An adjustable mirror cover stands a little off its block, and the gap between them must be closed against dust and stray light. 60 a year.

Sizes in mm from the middle of the mirror:

- Gap: 1.4, between flat faces 46 wide. The cover is tilted by up to 0.3° either way for alignment and must stay free to move.
- The mirror hangs through a pocket 28 × 38 with corners of radius 3.2.
- Four M3 screws cross the gap at x ±18.5, y −15 and 9. Disc springs under their heads pull the cover toward the block with 300 N in all.
- Three M3 adjusting screws bear on the block at y −23.5 (x ±18.5) and y 23.5 (x 0). They need bare metal under them.

Closed-cell foam seals a gap that changes. It pushes the cover off the block, as the adjusting screws do, but soft foam pushes far less than the springs pull, so the cover stays down on its screws. Black foam also stops light. It is laser-cut from 2 mm sheet.

In the 1.4 gap, the 2 mm foam is squeezed by 0.6. A tilt of 0.3° changes the gap at the gasket's ends by 21.5 × tan 0.3° = 0.11, so about 0.5 of squeeze remains on the open side.

The frame is 46 wide like the faces, but only 43 long. It ends at y ±21.5, half a millimetre short of the adjusting screws, which therefore stand on metal.

The opening repeats the pocket's 28 × 38 outline, so no foam hangs into the view. The end strips are 2.5 wide. The 3.4 screw holes leave 2.8 of foam on either side.

The part in FreeCAD (millimetres):

```python
"""Mirror gasket."""

import FreeCAD as App
import Part
from FreeCAD import Vector

CLEAR = {2: 2.4, 2.5: 2.9, 3: 3.4, 4: 4.5}


def rounded_block(length, width, radius, height):
    """A block centred on the Z axis, standing on z = 0, with its upright edges rounded."""
    block = Part.makeBox(length, width, height, Vector(-length / 2, -width / 2, 0))
    upright = [e for e in block.Edges if e.BoundBox.ZLength > height / 2]
    return block.makeFillet(radius, upright)


HEAD_D = 46
MIRROR_ROOM = (28, 38, 3.2)
COVER_SCREW_X = 18.5
COVER_SCREW_YS = (-15, 9)
GASKET_T = 2
GASKET_L = 43
GASKET_HOLES = [Vector(x, y, 0) for x in (-COVER_SCREW_X, COVER_SCREW_X) for y in COVER_SCREW_YS]

gasket = rounded_block(HEAD_D, GASKET_L, 2, GASKET_T)
gasket = gasket.cut(rounded_block(*MIRROR_ROOM, GASKET_T))
for p in GASKET_HOLES:
    gasket = gasket.cut(Part.makeCylinder(CLEAR[3] / 2, GASKET_T, p))

result = gasket
Part.show(result)
```
